- Shuts the tail end of an elevator's base, and carries a vibrating feeder and two hopper posts on its outside.
- Datum: heights from the floor, y from the middle.
- Base end: 520 wide, from 80 to 455 high, with 30 mm flanges down both sides
- M8 threads in the flanges at y ±243: at 105, 270 and 432 high for this part, and at 185 and 385 for the posts, which are bolted through it
- Feeder bracket: held by two upright lugs, 8 thick, welded on at y ±109 to ±117, from 140 to 225 high
- A 30 mm square tube is welded across the inside, 182.5 high.
- Feeder: 38 kg and 200 N of product, on rubber mounts centred 152 mm out, shaken at 50 Hz
- Hopper: 510 N of product, on posts centred 30 mm out
- Cable gland: M20, at y -95, 340 high
- 200 a year

The feeder hangs from this plate like a shelf. Without bracket and cover it weighs 38 x 9.81 + 200 = 573 N, and at 152 mm that is a couple of 87 N m.

A flat plate of 4 mm stainless 304 takes it, laser-cut and with no bends. The tube behind the lugs stiffens the span between the flanges, so the plate itself can stay plain. It measures 520 x 375, the same as the base's end.

Ten 9 mm holes follow the flanges' threads. Six hold the plate, and four let the posts' bolts through, so the hopper's load goes straight into the base's sides. If the top pair alone held the feeder's couple, with the plate's lower edge as pivot, it would see 87 / 0.352 = 247 N, which is little for M8.

One hole of 20.5 mm takes the cable gland. The corners are rounded to 3 mm.

The model, in build123d:

```python
"""End plate. Its origin is the middle of its inner face, 267.5 above the floor; its x is the elevator's y, its y runs up and its z outward."""

from build123d import *

FRONT, REAR = -1, 1
SIDES = (FRONT, REAR)
RIGHT = (1, 0, 0)
AFT = (0, 1, 0)
CLEAR = {4: 4.5, 5: 5.5, 6: 6.6, 8: 9, 10: 11, 12: 13, 14: 15, 16: 17}
HALF = 260
END_T = 4
SCREW_Y = 243
BASE_RIGHT = 950
BASE_BOTTOM = 80
BASE_TOP = 455
END_BOLT_ZS = (105, 270, 432)
POST_BOLT_ZS = (185, 385)
GLAND_HOLE = 20.5
END_GLAND_Y = -95
CABLE_Z = 340


def facing(point, normal, along=None):
    """A place whose z is the normal and whose x runs along."""
    along = along or (RIGHT if abs(Vector(normal).X) < 1e-9 else AFT)
    return Plane(point, x_dir=along, z_dir=normal).location


def drilled_plate(length, width, t, holes=(), d=0, corner=3):
    with BuildPart() as plate:
        with BuildSketch():
            RectangleRounded(length, width, corner)
            if holes:
                with Locations(*holes):
                    Circle(d / 2, mode=Mode.SUBTRACT)
        extrude(amount=t)
    return plate.part


END_BOLTS, POST_BOLTS = ([facing((BASE_RIGHT, side * SCREW_Y, z), RIGHT) for side in SIDES for z in zs] for zs in (END_BOLT_ZS, POST_BOLT_ZS))

middle = (BASE_BOTTOM + BASE_TOP) / 2
with BuildPart() as plate:
    add(drilled_plate(2 * HALF, BASE_TOP - BASE_BOTTOM, END_T, [(p.position.Y, p.position.Z - middle) for p in END_BOLTS + POST_BOLTS], CLEAR[8]))
    with Locations((END_GLAND_Y, CABLE_Z - middle)):
        Hole(GLAND_HOLE / 2)

result = plate.part
```
